On top of a robot's shoulder, eight screws in 11 mm counterbores on a 65 mm circle, and two 6.6 mm holes 49 mm from the centre, lie open to dust and dropped washers. We need a cover for them, 1,000 a year. The heads end 0.4 mm below the surface, which is flat out to 60 mm from the centre on its shortest side and has four M4 threads on a 104 mm circle. Hoses pass just above, so the cover should be low and have no sharp edges. It comes off when the arm is removed.

Since the screw heads lie below the surface, a flat disc is enough and needs no forming. I cut it by laser from 1 mm DC01, deburr it and paint it.

The openings reach 53 mm from the centre. A diameter of 118 mm covers them with 6 mm to spare and stays 1 mm inside the flat. Hoses above meet only a 1 mm step and the low heads of four button screws.

The four holes are 4.5 mm for M4, evenly spaced, so the disc fits in any of four positions and either way up before painting. Four screws near the rim hold the thin sheet down all round. The disc carries no load, so a thicker sheet would only add weight and a higher edge.

CAD program (CadQuery, mm):

```python
"""Shoulder cap."""

import cadquery as cq

CLEAR = {3: 3.4, 4: 4.5, 5: 5.5, 6: 6.6, 8: 9, 10: 11}  # ISO 273 medium

SHOULDER_CAP_D, SHOULDER_CAP_T = 118, 1  # it covers the J1 output's screws

result = (
    cq.Workplane("XY")
    .circle(SHOULDER_CAP_D / 2)
    .polarArray(104 / 2, 45, 360, 4)
    .circle(CLEAR[4] / 2)
    .extrude(SHOULDER_CAP_T)
)
```
